Please design the support for a press bench's air preparation unit, which hangs beside a rear leg with its gauges facing outward. We build two benches a year.

The datum is the leg's axis at the unit's mid-height, with x toward the front and y up. The leg's flat outer face is 40 mm wide, with a vertical slot at x = 0 for M6 nuts. The unit weighs about 1 kg and is centred at about x = 140. Its two feet, 4 mm thick, lie in one plane parallel to the leg's face and take M5 × 10 screws at (87.5, 27) and (220, −27).

Operators turn its knobs and handle, so allow a 50 N push square to that plane at the unit's centre. The space behind the unit, ahead of the leg, is open. A frame rail begins at y = 96.

The leg's face and the unit's feet are parallel, so a flat plate joins them and no bend is needed. It is 260 × 80 × 6 mm, laser-cut from 5052-H32, which stands indoor damp without a coat.

Two 6.6 mm holes at y = ±25 take M6 screws into the leg's slot. Spaced 50 mm apart, they stop the plate turning under the weight: 10 N × 140 mm / 50 mm = 28 N each.

The feet's M5 screws go into threads in the plate. With 4 mm of foot, a 10 mm screw has 6 mm left, which the plate's thickness takes up fully without the screw standing out behind.

A push on the knobs is the larger load. At the leg's edge, 50 N × 120 mm = 6 N m, and 6,000 × 6 / (80 × 6²) = 12.5 MPa.

CAD program (FreeCAD, mm):

```python
"""Air bracket."""

import FreeCAD as App
import Part
from FreeCAD import Vector

CLEAR = {3: 3.4, 4: 4.5, 5: 5.5, 6: 6.6, 8: 9}
SIDES = (-1, 1)
PROFILE = 40
HALF = PROFILE / 2
SHEET_R = 3
AIR_BRACKET = (-HALF, 240, -40, 40)
AIR_BRACKET_T = 6
AIR_SET_X = 120
AIR_BRACKET_SCREWS = [(0, s * 25) for s in SIDES]
AIR_SET_SCREWS = [(-32.5, 27), (100, -27)]
AIR_BRACKET_TAPS = [(AIR_SET_X + x, y) for x, y in AIR_SET_SCREWS]


def drilled(plate, places, d):
    drills = [Part.makeCylinder(d / 2, AIR_BRACKET_T + 2, Vector(x, y, -1)) for x, y in places]
    return plate.cut(drills)


def slab(sides, thick, r):
    """A plate on z = 0 between (x0, x1, y0, y1)."""
    x0, x1, y0, y1 = sides
    plate = Part.makeBox(x1 - x0, y1 - y0, thick, Vector(x0, y0, 0))
    corners = [e for e in plate.Edges if e.BoundBox.ZLength > thick / 2]
    return plate.makeFillet(r, corners)


def make_air_bracket():
    plate = slab(AIR_BRACKET, AIR_BRACKET_T, SHEET_R)
    plate = drilled(plate, AIR_BRACKET_SCREWS, CLEAR[6])
    return drilled(plate, AIR_BRACKET_TAPS, 5)


result = make_air_bracket()
Part.show(result)
```
